- Drives the roll axis of a robot's forearm from a servo motor: 3.18 N m rated, 7.95 N m peak, up to 4500 rpm, reversing constantly.
- Datum: the motor's mounting face. Its shaft is 19 mm in diameter and 35 mm long, with a 6 × 6 mm key and an M6 thread in the end.
- The mating gear has 72 teeth of module 1.5, pressure angle 20°, 14 mm wide. It lies 64 to 78 mm from the datum, on an axis 72 mm from the motor's.
- Between motor and gear is a round passage of 42 mm. Motor and pinion must come out through it together, for repairs.
- Runs in grease.
- Our gears are not ground on the flanks.
- 300 a year.

An axis distance of 72 mm with a 72-tooth wheel asks for 24 teeth. Their tips measure 39 mm, which passes the 42 mm passage with 1.5 mm all round.

The wheel lies well beyond the shaft's end, so the pinion is a long sleeve, 72 mm overall: a bore 27 mm deep takes the shaft, and the teeth sit at the far end. They are 18 mm wide, 2 mm more than the wheel on each side. A 31 mm hub joins the two and stays below the tooth roots, so the hob runs out freely.

An M6 screw through the middle draws the pinion on to the shaft; its head is sunk in the end. A relief at the bottom of the bore gives the keyway tool and grinding wheel a run-out.

The peak tooth load is 7.95 / 0.018 = 442 N. Constant reversing calls for hard flanks, hence 16MnCr5, hobbed and case hardened, with the bore ground afterwards. The teeth are thinned by 0.06 mm to leave play for unground flanks.

The model, in build123d:

```python
"""Pinion 4.

z = 0 is the end of the motor's shaft, 35 mm from the motor's mounting face; z points toward the motor, and the teeth lie below zero.
"""

import math
from functools import cache
from typing import NamedTuple
from build123d import *

LEAD_IN = 0.6  # chamfer at the mouth of every seat
CLEARANCE = {3: 3.4, 4: 4.5, 5: 5.5, 6: 6.6, 8: 9, 10: 11, 12: 13.5, 16: 17.5}
COUNTERBORE = {4: 8, 5: 10, 6: 11, 8: 15, 10: 18, 12: 20, 16: 26}


def polar(radius, degrees):
    return radius * math.cos(math.radians(degrees)), radius * math.sin(math.radians(degrees))


class Motor(NamedTuple):
    frame: int
    flange: int
    length: int
    cap: int
    cap_length: int
    pilot: float
    circle: int
    screw: int
    shaft: int
    shaft_length: int
    key: tuple  # DIN 6885: width, height, depth in the shaft
    end_thread: int
    rotor: tuple  # diameter, length
    torque: float
    grams: int


class Gear(NamedTuple):
    module: float
    teeth: int
    face: int
    hub: int  # diameter; a ring gear's bore
    tip: int = 0  # from the shaft's end to the gear's outer face
    grip: int = 0  # length of the bore
    screw: int = 0  # length of the end screw


MOTOR_80 = Motor(80, 10, 150, 62, 18, 70, 90, 6, 19, 35, (6, 6, 3.5), 6, (44, 62), 3.18, 3500)
PINION_4 = Gear(1.5, 24, 18, 31, 45, 27, 50)
BACKLASH, PRESSURE_ANGLE, KEY_RELIEF = 0.06, 20, 3


def outline(points, plane=Plane.XY):
    """A closed polygon; a third number rounds that corner."""
    with BuildSketch() as sketch:
        with BuildLine():
            Polyline([p[:2] for p in points], close=True)
        make_face()
        for x, y, radius in (p for p in points if len(p) > 2):
            fillet(sketch.vertices().sort_by_distance((x, y, 0))[0], radius)
    return plane * sketch.sketch


def panel(width, height, radius, plane=Plane.XY, at=(0, 0)):
    """A rectangle with round corners; an oval where the radius is half the height."""
    with BuildSketch() as sketch:
        with Locations(at):
            if radius == height / 2:
                SlotOverall(width, height)
            elif radius:
                RectangleRounded(width, height, radius)
            else:
                Rectangle(width, height)
    return plane * sketch.sketch


def turn(points, plane=Plane.XY, mode=Mode.ADD, angle=360):
    """Revolves a profile of (radius, height) about the plane's normal."""
    revolve(outline(points, Plane(plane.origin, x_dir=plane.x_dir, z_dir=-plane.y_dir)), Axis(plane.origin, plane.z_dir), angle, mode=mode)


def raise_from(sketch, plane, start, end, mode=Mode.ADD, draft=0):
    """Extrudes a flat sketch from one height over a plane to another."""
    way = plane.z_dir if end > start else -plane.z_dir
    for face in (plane.offset(start) * sketch).faces():
        extrude(face if face.normal_at().dot(way) > 0 else -face, abs(end - start), dir=way, taper=draft, mode=mode)


def toothed(gear):
    """Teeth with one centred on x; each flank is drawn as one arc, close to the involute that the hob cuts."""
    pitch = gear.module * gear.teeth / 2
    base, tip, root = pitch * math.cos(math.radians(PRESSURE_ANGLE)), pitch + gear.module, pitch - 1.25 * gear.module
    involute = lambda r: math.degrees(math.tan(a := math.acos(min(base / r, 1))) - a)
    half = lambda r: math.degrees((math.pi * gear.module / 2 - BACKLASH) / (2 * pitch)) + involute(pitch) - involute(r)
    with BuildSketch() as sketch:
        with BuildLine():
            for k in range(gear.teeth):
                middle, step = 360 * k / gear.teeth, 360 / gear.teeth
                for side in (-1, 1):
                    ThreePointArc(*[polar(r, middle + side * half(r)) for r in (root, pitch, tip)])
                Line(polar(tip, middle - half(tip)), polar(tip, middle + half(tip)))
                Line(polar(root, middle + half(root)), polar(root, middle + step - half(root)))
        make_face()
    return sketch.sketch


def tip_diameter(gear):
    return gear.module * (gear.teeth + 2)


def keyway_reach(motor):
    return motor.shaft / 2 + motor.key[1] - motor.key[2] + 0.3


def hub_bore(gear, motor):
    """The bore of a gear on a motor's shaft, from the outer face to the hub's end, as (radius, height)."""
    hole, head = CLEARANCE[motor.end_thread] / 2, COUNTERBORE[motor.end_thread] / 2
    seat = -gear.tip + motor.end_thread + 1
    start = [(head, -gear.tip), (head, seat), (hole, seat)] if gear.tip > 10 else [(hole, -gear.tip)]
    relief = keyway_reach(motor) + 0.7  # the slotting tool and the grinding wheel run out here
    return [*start, (hole, 0), (relief, 0), (relief, KEY_RELIEF), (motor.shaft / 2, KEY_RELIEF), (motor.shaft / 2, gear.grip - LEAD_IN),
            (motor.shaft / 2 + LEAD_IN, gear.grip)]


def gear_outside(gear):
    tip, hub, back = tip_diameter(gear) / 2, gear.hub / 2, gear.face - gear.tip
    return [(tip - 0.5, -gear.tip), (tip, 0.5 - gear.tip), (tip, back - 0.5), (tip - 0.5, back), (hub, back), (hub, gear.grip - 0.5), (hub - 0.5, gear.grip)]


def cut_keyway(motor, start, end):
    raise_from(panel(keyway_reach(motor), motor.key[0], 0, at=(keyway_reach(motor) / 2, 0)), Plane.XY, start, end, Mode.SUBTRACT)


@cache
def keyed_gear(gear, motor):
    with BuildPart() as pinion:
        turn(gear_outside(gear) + hub_bore(gear, motor)[::-1])
        raise_from(toothed(gear), Plane.XY, -gear.tip, gear.grip, Mode.INTERSECT)
        cut_keyway(motor, 0, gear.grip)
    return pinion.part


result = keyed_gear(PINION_4, MOTOR_80)
```
